The user couples a cleaning head to the lance by turning a union nut with wet, gloved hands. Give that nut a grip.

The nut is a knurled cylinder, 24.6 mm across and 37.5 mm long. Take its rear face as datum: the lance enters at the other end, at 37.5 mm, and must find it open. At the rear a neck of 17.5 mm passes into the nut and doesn't turn with it; a lock nut's hexagon, 19 mm across flats, begins 1.45 mm behind the datum and mustn't be touched while the nut is tight. Tightening draws the nut 0.25 mm forward from this place, onto a collar; when it is loose, only the lock nut stops it from sliding back. The grip must neither slip round nor slide off along the nut.

Hand torque only, no water pressure. Sun, grit, 60 °C water and drops onto paving are normal. We make 8,000 heads a year, each with one.

I mould the grip straight onto the nut in 30% glass-filled nylon 6. The plastic fills the knurl, which stops it slipping either way, and there is nothing to glue or press.

At the rear a lip 1.2 mm thick laps over the nut's end face. Its hole is 19.6 mm, clear of the 17.5 mm neck, and it ends 0.25 mm short of the lock nut, or 0.5 mm once the nut is tight. A loose nut can slide back until the lip rests on the hexagon. The front ends flush with the nut, so the lance enters freely.

The outside swells to about 31 mm near the rear and falls to 28.6 mm toward the front. Six flutes give gloved fingers a hold. They run out at the front end and widen that way, so the mould can draw off them; it parts at the widest line. Under the flutes 1 to 1.5 mm of plastic covers the nut for most of its length, and the ribs between them are at most 3.3 mm thick, thin enough to cool without deep sinks.

The part in FreeCAD (millimetres):

```python
"""Grip.

z = 0 is the rear face of the lip. The nut's rear face, the brief's datum,
lies at z = 1.2, and the lance enters from the top.
"""

import math

import FreeCAD as App
import Part
from FreeCAD import Vector

NUT_D = 24.6
GRIP_L, GRIP_LIP, FLUTES = 38.7, (19.6, 1.2), 6
GRIP_R, GRIP_CORE_R = (15.6, 14.3), (13.8, 13.3)


def flute_profile(x, start, half):
    """The flute's outline: its low edge at start, widening upwards."""
    return Part.makePolygon(
        [
            Vector(x, -half, start),
            Vector(x, half, start),
            Vector(x, half + 2.4, start + GRIP_L),
            Vector(x, -half - 2.4, start + GRIP_L),
            Vector(x, -half, start),
        ]
    )


def revolve_profile(wire):
    """Revolve a closed wire in the XZ plane about the Z axis."""
    return Part.Face(wire).revolve(Vector(0, 0, 0), Vector(0, 0, 1), 360)


flute = Part.makeLoft(
    [flute_profile(12.5, 8.8, 1), flute_profile(16.5, 4.3, 6.6)], True
)

low = Vector(GRIP_R[0], 0, 1.6)
high = Vector(GRIP_R[1], 0, GRIP_L - 6.2)
chord = high - low
sagitta = 300 - math.sqrt(300**2 - (chord.Length / 2) ** 2)
outward = Vector(chord.z, 0, -chord.x).normalize()
belly = Part.Arc(low, (low + high) * 0.5 + outward * sagitta, high).toShape()
outline = Part.makePolygon(
    [
        high,
        Vector(NUT_D / 2, 0, GRIP_L - 1.7),
        Vector(0, 0, GRIP_L - 1.7),
        Vector(0, 0, 0),
        Vector(NUT_D / 2 + 0.8, 0, 0),
        low,
    ]
)
grip = revolve_profile(Part.Wire([belly] + outline.Edges))
for i in range(FLUTES):
    grip = grip.cut(
        flute.rotated(Vector(0, 0, 0), Vector(0, 0, 1), (i + 0.5) * 360 / FLUTES)
    )

core = revolve_profile(
    Part.makePolygon(
        [
            Vector(0, 0, 3),
            Vector(GRIP_CORE_R[0], 0, 3),
            Vector(GRIP_CORE_R[1], 0, GRIP_L - 3.2),
            Vector((NUT_D + 1.7) / 2, 0, GRIP_L),
            Vector(0, 0, GRIP_L),
            Vector(0, 0, 3),
        ]
    )
)
bore = Part.makeCylinder(GRIP_LIP[0] / 2, GRIP_LIP[1]).fuse(
    Part.makeCylinder(NUT_D / 2, GRIP_L - GRIP_LIP[1], Vector(0, 0, GRIP_LIP[1]))
)

result = grip.fuse(core).cut(bore).removeSplitter()
Part.show(result)
```
